- Rest for the sprung slide of a small welding head, at the foot of its column.
- Datum: centre of the column's lower end face, z = 0; the slide is toward −y.
- Column: 30 × 30 mm, with two M5 threads 12 mm deep at x = ±6, y = 0.
- Slide block: underside at z = 0 when at rest, 27 mm wide, from y = −42.5 to −25.5.
- A rod 8 mm across runs down through the slide at y = −33 and moves 6 mm with it. It must not touch.
- The spring presses the slide down with up to 39 N, and the slide lands on this piece after each weld.
- 4,000 a year.

A flat bar under the column is enough here. Column end and slide underside lie in one plane, so a single milled face serves both. I mill it from 6061, tumble and anodise it.

It is 22 mm wide and 10 mm thick and runs from the column's back, y = 15, to y = −50. That supports the slide over its whole depth. The spring pushes the bar away from the column, so it bends at the screws: 39 N at 33 mm gives 1.3 Nm, or 7 MPa beside their holes, so thickness isn't set by strength. It lets M5 × 20 screws go 10 mm into the column's threads.

The rod passes through a 12 mm hole with 2 mm all round. The screws have a quarter of a millimetre of play in their 5.5 mm holes, only 12 mm apart, so the bar can sit 1.4 mm askew at the rod. In an 8.5 mm hole, with a quarter of a millimetre all round, the rod would then rub; 12 mm leaves about 0.6 mm at worst, and the rod is guided only by the slide. The two front corners are rounded to 2 mm, since hands come near them when electrodes are changed.

CAD program (FreeCAD, mm):

```python
"""Bottom lug. The slide block rests on it. Drawn up from its underside: the brief's z = 0 is its top face, here at z = 10."""

import FreeCAD as App
import Part
from FreeCAD import Vector

CLEARANCE = {2: 2.4, 3: 3.4, 4: 4.5, 5: 5.5, 6: 6.6, 8: 8.5}
COLUMN = 30
COLUMN_SCREW = 6
ROD_Y = -33
LUG = (22, 10)
LUG_FRONT = -50
ROD_HOLE = 12  # for the 8 mm rod: the screws' play can set the bar 1.4 askew here


def column_screws(z):
    return [Vector(side * COLUMN_SCREW, 0, z) for side in (-1, 1)]


lug = Part.makeBox(LUG[0], COLUMN / 2 - LUG_FRONT, LUG[1], Vector(-LUG[0] / 2, LUG_FRONT, 0))
front_corners = [
    e for e in lug.Edges
    if abs(e.CenterOfMass.y - LUG_FRONT) < 0.01 and abs(e.CenterOfMass.z - LUG[1] / 2) < 0.01
    and abs(abs(e.CenterOfMass.x) - LUG[0] / 2) < 0.01
]
lug = lug.makeFillet(2, front_corners)

holes = [Part.makeCylinder(ROD_HOLE / 2, LUG[1] + 2, Vector(0, ROD_Y, -1))]
holes += [Part.makeCylinder(CLEARANCE[5] / 2, LUG[1] + 2, p) for p in column_screws(-1)]
lug = lug.cut(holes)

result = lug
Part.show(result)
```
